This piece closes the cable end of a small motor and carries the rotor's rear bearing. Distances are from the stator's end face, going back.

- Casing: 42 mm bore. An inward bead of 4 mm radius and 0.8 mm depth, centred at 22.5 mm, pushes on this piece and so clamps the motor.
- Stator: three keyways at 120°, 4 mm wide, floor at radius 19.8 mm. This piece must not turn against it.
- Bearing: 19 mm outside, from 13 to 19 mm. It must slide endwise under a wave washer that fills 19 to 20 mm and pushes with 25 N.
- Circuit board: 38 mm across, from 7.5 to 9.1 mm; solder ends reach 10.1 mm, 16 mm from the axis.
- Nine cable cores leave the board about 15 mm from the axis, 90° round from one keyway, clockwise seen from the cable end.

The windings may reach 105 °C. Yearly need: 100,000.

Clamping force runs from the casing's bead to the stator, so the outer skirt is a straight column 22 mm long, with its rear edge hollowed to seat the bead. Glass-filled PBT keeps its size near warm windings and still has about half its stiffness at 100 °C, and injection moulding forms seat, skirt and keys together.

The bearing seat is 19.05 mm, loose enough for the washer to move the ring. A 2 mm web behind it supports the washer. Six ribs, 1.5 mm thick and 4 mm high, tie seat to skirt and stay well behind the solder ends.

Inside, the skirt opens to 38.3 mm round the board, and its ledge stops 0.5 mm behind it. Three lugs 4 mm wide reach 3 mm into the stator's keyways. The cores leave through a curved window 6 mm wide, placed midway between two ribs.

CAD program (OpenSCAD, mm):

```openscad
// Rear bracket. z = 0 is its rear face; z runs toward the stator, whose end face is at z = 22.

$fn = 180;
EPS = 0.01;

STAKE_R = 4;  // the radius of the casing's bead
STAKE_DEPTH = 0.8;
PRESS = 0.04;
SLIP = 0.05;
PLAY = 0.3;
WALL = 2.2;
RIB = 1.5;
RIBS = 6;
DRAFT = 1;
EDGE = 0.5;
LEAD_IN = 1.5;
ROOT_R = 0.8;
SLOPE = tan(DRAFT);
ROTOR_D = 19;
ROTOR_W = 6;
REAR_SEAT = ROTOR_D + SLIP;
WAVE_H = 1;
CASING_BORE = 42;
POCKET_Z = 6;
// lugs key this bracket to the stator
LUGS = 3;
LUG_L = 3;
KEYWAY_W = 4;
KEYWAY_R = 19.8;
BORE_BREAK = 0.3;
RIM_H = 7.5;
BOARD_D = 38;
BOARD_T = 1.6;
CABLE_PAD_R = 14;
REAR_L = 22;
WEB = 2;
BRACKET_LIP = 14;
WINDOW_ANGLE = 90;
WINDOW_W = 6;


// The fillet between the web and a wall that leans by an angle;
// side is 1 for the wall outside the pocket, -1 for the one inside.
function root(radius, lean, side, steps = 12) = [
    for (i = [0:steps])
        let (a = side > 0 ? lean + (90 - lean) * i / steps
                          : 90 - (90 - lean) * i / steps)
        [radius + side * ROOT_R * (cos(a) - tan(45 - lean / 2)),
         WEB + ROOT_R * (1 - sin(a))]
];


// The room that a roller takes as it runs a bead round a tube.
module bead(diameter, z) {
    translate([0, 0, z])
        rotate_extrude()
            translate([diameter / 2 + STAKE_R - STAKE_DEPTH, 0])
                circle(STAKE_R, $fn = 96);
}


module keyways() {
    for (i = [0:LUGS - 1])
        rotate(i * 360 / LUGS)
            translate([KEYWAY_R, -KEYWAY_W / 2])
                square(KEYWAY_W);
}


module lugs() {
    intersection() {
        keyways();
        circle(CASING_BORE / 2 - 2 * SLIP);
    }
}


module ribs(inner, outer, height) {
    length = outer - inner;
    shrink = 2 * height * SLOPE;
    for (i = [0:RIBS - 1])
        rotate(i * 360 / RIBS)
            translate([(inner + outer) / 2, 0, 0])
                linear_extrude(height, scale = [1 - shrink / length, 1 - shrink / RIB])
                    square([length, RIB], center = true);
}


// A rotor bearing's seat, with a skirt that stands on the stator and a ledge that clears the board.
module bracket(length, seat, depth) {
    outer = (CASING_BORE + PRESS) / 2;
    bore = seat / 2;
    mouth = BOARD_D / 2 + 0.15;
    ledge = length - RIM_H - BOARD_T - EDGE;

    rotate_extrude()
        polygon(concat(
            [
                [BRACKET_LIP / 2, 0],
                [outer - EDGE, 0],
                [outer, 2 * EDGE],
                [outer, length - LEAD_IN],
                [outer - PLAY, length],
                [mouth + (length - ledge) * SLOPE, length],
                [mouth, ledge],
                [mouth - 0.7, ledge]
            ],
            root(mouth - 0.7 - ledge * SLOPE, atan(ledge * SLOPE / (ledge - WEB)), 1),
            root(bore + WALL, DRAFT, -1),
            [
                [bore + WALL - depth * SLOPE, WEB + depth],
                [bore + BORE_BREAK, WEB + depth],
                [bore, WEB + depth - EDGE],
                [bore, WEB],
                [BRACKET_LIP / 2, WEB]
            ]
        ));

    translate([0, 0, WEB - EPS])
        ribs(bore + WALL / 2, outer - WALL / 2, POCKET_Z - WEB + EPS);

    translate([0, 0, length - LUG_L])
        linear_extrude(2 * LUG_L)
            lugs();
}


module slot_arc(radius, start, end, width, steps = 12) {
    angles = [for (i = [0:steps]) start + (end - start) * i / steps];
    polygon(concat(
        [for (i = [0:steps]) (radius + width / 2) * [cos(angles[i]), sin(angles[i])]],
        [for (i = [steps:-1:0]) (radius - width / 2) * [cos(angles[i]), sin(angles[i])]]
    ));
    for (a = [start, end])
        rotate(a)
            translate([radius, 0])
                circle(d = width);
}


difference() {
    bracket(REAR_L, REAR_SEAT, WAVE_H + ROTOR_W + EDGE);

    bead(CASING_BORE, -EDGE);

    // the cable's window
    translate([0, 0, -EPS])
        linear_extrude(WEB + ROOT_R + EPS)
            slot_arc(CABLE_PAD_R + 1, WINDOW_ANGLE - 12, WINDOW_ANGLE + 12, WINDOW_W);
}
```
